This is the tilting platform that carries tools under the nose of an underwater vehicle. Datum: the middle of its tilt axis.

- It hangs between two bush flanges, 169 to each side, on M5 pivot screws. On the right an 11 mm thick crank fits between; three M4 screws join it, 4 above the axis, at 9 aft, 15 ahead and 29 ahead.
- 62 ahead: a clinch nut for the tool clamp (hole 5.4) 47 right, a stop screw M4 108 right, and a rail on M4 screws 68 and 148 left.
- 17 ahead: M4 clips 20 to each side.
- An M5 screw can come through the left frame 48.5 ahead and 11.5 above the axis; clear it with the platform up to 10° raised.

Load: 2 kg, 325 ahead, at the clamp. Sea water. Make 200 a year.

One folded sheet gives the floor and both pivot ears without a joint. I take 5052, which bends well and stands sea water, 4 mm thick so that M4 threads hold in it.

The ears' outer faces are 168.5 left and 157.5 right, which leaves 0.5 mm to each bush flange with the crank on. The floor's top is 9 mm below the axis. Ahead of 44 mm the ears drop to 2 mm below the axis, to clear the frame's screw.

The load twists the floor toward the crank: 2 × 9.81 × 325 = 6,380 N mm. Across the slots and holes 63 mm of width remains, so the shear is 3 × 6,380 / (63 × 4²) = 19 MPa. The twist is about 1°, some 6 mm at the tool, which I accept for a flat floor.

Two rows of thirteen 5.5 mm holes give spare mounting points. The floor's slots and holes are laser-cut before bending. The ears' holes are drilled after it, the two pivot holes in one setting: their edges lie only 1.5 mm from the bend, which would pull them out of round. The ears' drop at the front is milled after bending too, since a lip 11 mm high is too short to rest on the die for 4 mm sheet.

CAD program (CadQuery, mm):

```python
"""Tool plate."""

import cadquery as cq

CORNER_BREAK = 1  # radius on the corners of notches that a hand meets
BEND_R = 5
PLATE_T, PLATE_TOP, PLATE_FRONT, PLATE_REAR, PLATE_RIGHT, PLATE_LEFT, EAR_TOP = 4, -9, -72, 16, -157.5, 168.5, 13
CRANK_SCREWS = [(9, 4), (-15, 4), (-29, 4)]
TOOL_SCREW, STOP_SCREW, RAIL_SCREWS, CLIP_SCREWS = (-47, -62), (-108, -62), [(68, -62), (148, -62)], [(-20, -17), (20, -17)]
CLINCH_HOLE = 5.4
CLEARANCE = {2: 2.4, 2.5: 2.9, 3: 3.4, 4: 4.5, 5: 5.5, 6: 6.6}


def trough(left, right, floor, top, r):
    """A block along Y with its two bottom edges rounded."""
    return (
        cq.Workplane("XY", origin=(left, 0, floor))
        .box(right - left, 160, top - floor, centered=(False, True, False))
        .edges("|Y and <Z")
        .fillet(r)
    )


def channel(left, right, floor, top, t, r):
    """A sheet with both ends bent up."""
    return trough(left, right, floor, top, r + t).cut(trough(left + t, right - t, floor + t, top, r))


EAR = [(PLATE_REAR, EAR_TOP, 11), (-36, EAR_TOP, 6), (-44, -2, 3)]  # cut down where the frame's M5 screw comes through

floor = PLATE_TOP - PLATE_T

side = (
    cq.Workplane("YZ")
    .polyline([(PLATE_FRONT, floor), (PLATE_REAR, floor), *[(y, z) for y, z, r in EAR], (PLATE_FRONT, -2)])
    .close()
    .extrude(200, both=True)
)
for y, z, r in EAR:
    side = side.edges("|X").edges(cq.selectors.NearestToPointSelector((0, y, z))).fillet(r)

plate = channel(PLATE_RIGHT, PLATE_LEFT, floor, EAR_TOP, PLATE_T, BEND_R).intersect(side)

# cutouts in the floor
plate = (
    plate.copyWorkplane(cq.Workplane("XY", origin=(0, 0, PLATE_TOP)))
    .pushPoints([(20 * i, y) for y in (-42, 6) for i in range(-6, 7)])
    .hole(5.5)
    .pushPoints([(x, -20) for x in (-115, -60, 60, 115)])
    .slot2D(42, 14)
    .cutThruAll()
    .pushPoints([(x, PLATE_FRONT) for x in (-130, -85, -20, 20, 45, 110)])
    .slot2D(14, 6)
    .cutThruAll()
)
plate = (
    plate.edges("|Z")
    .edges(cq.selectors.BoxSelector((-140, PLATE_FRONT - 0.1, floor), (140, PLATE_FRONT + 0.1, PLATE_TOP)))
    .fillet(CORNER_BREAK)
)

# screws in the floor
plate = (
    plate.copyWorkplane(cq.Workplane("XY", origin=(0, 0, PLATE_TOP)))
    .pushPoints([STOP_SCREW, *RAIL_SCREWS, *CLIP_SCREWS])
    .hole(4)
    .pushPoints([TOOL_SCREW])
    .hole(CLINCH_HOLE)
)

# screws in the ears
plate = (
    plate.copyWorkplane(cq.Workplane("YZ", origin=(PLATE_RIGHT + PLATE_T, 0, 0)))
    .pushPoints(CRANK_SCREWS)
    .hole(CLEARANCE[4])
)
plate = plate.cut(cq.Workplane("YZ").circle(5.1 / 2).extrude(200, both=True))

result = plate
```
